Pilot oil in a hydraulic valve runs through drillings that open at both ends of its body. Design the plug that closes each opening.

Take the flat seat round the hole as datum, with depth measured inward. The hole is M12x1, threaded from 1.2 to 10.4 mm deep; oil passages enter from 10.5 mm. Round its mouth is a recess 15.1 mm across and 1.15 mm deep for a 12 x 1.5 mm O-ring, which the plug must cover and squeeze. The seat is the floor of a 19.5 mm spot face, and the valve's subplate lies 9.5 mm below the hole's axis.

The oil is mineral, up to 70 °C, at 350 bar in service and 525 bar at proof test. The plug may not lift off its seat at either. Each valve takes two, so 6,000 a year.

Oil under the ring's 15.1 mm recess pushes the plug out with 179 mm² x 35 = 6.3 kN in service and 9.4 kN at proof. Tightened to 20 Nm with thread and flange oiled, the plug clamps with about 20/(0.17 x 0.012) = 9.8 kN. That covers service well, but proof by only 4%, so it has to be tested there. Friction can also cost a quarter of the clamp, and at 7.4 kN the plug would lift at proof, 2 kN short. The torque must therefore go up to 27 Nm before any plug is fitted: that clamps with 27/(0.17 x 0.012) = 13.2 kN, and still with 9.9 kN when a quarter is lost.

Through a 5 mm key, that torque loads each corner of the socket with 27/(6 x 0.0029) = 1.55 kN. I therefore take 42CrMo4 over free-cutting steel. The plug is turned and its socket broached, with a pilot hole running deeper as chip room.  The weakest ring of steel, between socket and neck, has 66 mm²: 13,200/66 = 200 MPa.

The 18.5 mm flange gives a 1.5 mm land outside the recess and still clears the subplate by 0.25 mm. The 8.8 mm shank engages six turns and ends short of the oil passages. A 2 mm neck lets the threading tool run out, so the flange can seat.

The model, in CadQuery:

```python
"""Body plug. z = 0 is the flange's outer face and z runs inward; the seat round the hole lies at z = 4."""

from math import cos, radians, tan
import cadquery as cq

POINT = 140
BREAK, EDGE, THREAD_START = 0.2, 0.5, 0.7  # chamfers, but EDGE is the pilot hole's extra depth
PLUG_FLANGE_D, PLUG_SOCKET, PLUG_SINK_D = 18.5, (5, 4.5), 6.2
PLUG_M = 12
PLUG_L = 8.8
PLUG_FLANGE_T, PLUG_NECK_D, PLUG_NECK_W = 4, 10.6, 2


def point_length(d, point=POINT):
    return d / 2 / tan(radians(point / 2))


def spin(outline):
    """Revolves an outline of (diameter, z) about the Z axis."""
    return (
        cq.Workplane("XZ")
        .polyline([(d / 2, z) for d, z in outline])
        .close()
        .revolve(360, (0, 0, 0), (0, 1, 0))
    )


def drilled(d, depth, point=POINT):
    return spin([(0, 0), (d, 0), (d, depth), (0, depth + point_length(d, point))])


def socket(across, depth):
    """A broached hexagon in the face z = 0, with its pilot hole as chip room."""
    hexagon = cq.Workplane("XY").polygon(6, across / cos(radians(30))).extrude(depth)
    return hexagon.union(drilled(*socket_pilot(across, depth)))


def countersink(d):
    return spin([(0, 0), (d, 0), (0, d / 2)])


def socket_pilot(across, depth):
    return across + 0.1, depth + EDGE


def body_plug_outline():
    tip = PLUG_FLANGE_T + PLUG_L
    return [
        (0, 0),
        (PLUG_FLANGE_D - 2 * BREAK, 0),
        (PLUG_FLANGE_D, BREAK),
        (PLUG_FLANGE_D, PLUG_FLANGE_T - BREAK),
        (PLUG_FLANGE_D - 2 * BREAK, PLUG_FLANGE_T),
        (PLUG_NECK_D, PLUG_FLANGE_T),
        (PLUG_NECK_D, PLUG_FLANGE_T + PLUG_NECK_W),
        (PLUG_M, PLUG_FLANGE_T + PLUG_NECK_W),
        (PLUG_M, tip - THREAD_START),
        (PLUG_M - 2 * THREAD_START, tip),
        (0, tip),
    ]


plug = (
    spin(body_plug_outline())
    .cut(socket(*PLUG_SOCKET))
    .cut(countersink(PLUG_SINK_D))
)

result = plug
```
